A controller sits in the foot of a robot arm, closed from below by a flat plate. Please design the seal between plate and casting.

Take the centre of the opening as datum. The opening is 94 × 174 mm with 12 mm corners. Round it the casting has a recess, 107 × 187 mm with 7.5 mm corners and 3.85 mm deep. The plate is 106.4 × 186.4 mm and 3.04 mm thick, and must end flush with the foot's sole, which four M10 screws clamp to a flat deck. Four M3 screws hold it, at (±46, ±86).

Coolant mist and splashes reach the foot from all sides; there is no pressure. The plate comes off for service now and then. One per arm, 200 a year.

With the plate flush, 3.85 − 3.04 = 0.81 mm remains for the seal. A 1 mm sheet is squeezed by 0.19 mm, or 19%: enough to close against splashes. The four M3 screws only hold the plate in place; they stand too far apart to keep it flat against the rubber. The deck presses it flush once the foot is screwed down, and only then is the seal closed all round.

The sheet is NBR, which stands water and mineral oil and recovers after the plate has been off. Most coolants are emulsions of mineral oil, and the brief excludes none; the oil would swell EPDM, which suits only oil-free coolants. EPDM stands weather better, but here the rubber lies covered between plate and casting, out of the sun. Laser cutting from sheet needs no tool, which suits 200 a year.

The outline follows the plate, 106.4 × 186.4 mm, so the gasket drops into the recess with 0.3 mm of room all round. Inside it follows the opening, so the band is 6.2 mm wide along the sides. The opening's 12 mm corners leave more rubber just where the screws pass. Their 3.2 mm holes keep 2 mm of rubber toward the inside, and also hold the gasket in place during fitting.

The model, in build123d:

```python
"""Hatch gasket of NBR sheet, between plate and casting. The centre of the opening lies at (0, 20); z runs from the plate up to the casting."""

from build123d import *

class Sizes:
    """A named set of sizes."""

    def __init__(self, **sizes):
        vars(self).update(sizes)


M3_HOLE = 3.2  # lets an M3 screw through
FOOT = Sizes(width=160, length=200, height=46, corner=26, edge=2)
FOOT_SHIFT = (FOOT.length - FOOT.width) / 2  # the controller's bay stands out behind
HATCH = Sizes(width=94, length=174, corner=12, ledge=6.5, thick=3.04, gasket=1, recess=3.85, sole=9, boss=11, boss_top=14)
FLIP = Rot(180, 0, 0)


def grid(width, length, y, z, up=True):
    return [Pos(i * width / 2, y + j * length / 2, z) * (Pos() if up else FLIP) for i in (-1, 1) for j in (-1, 1)]


def hatch_screws(z):
    return grid(HATCH.width - 2, HATCH.length - 2, FOOT_SHIFT, z, up=False)


h = HATCH

with BuildPart() as gasket:
    with BuildSketch(), Locations((0, FOOT_SHIFT)):
        RectangleRounded(h.width + 2 * h.ledge - 0.6, h.length + 2 * h.ledge - 0.6, h.ledge + 1)
        RectangleRounded(h.width, h.length, h.corner, mode=Mode.SUBTRACT)
    extrude(amount=h.gasket)
    with Locations(hatch_screws(0)):
        Hole(M3_HOLE / 2)

result = gasket.part
```
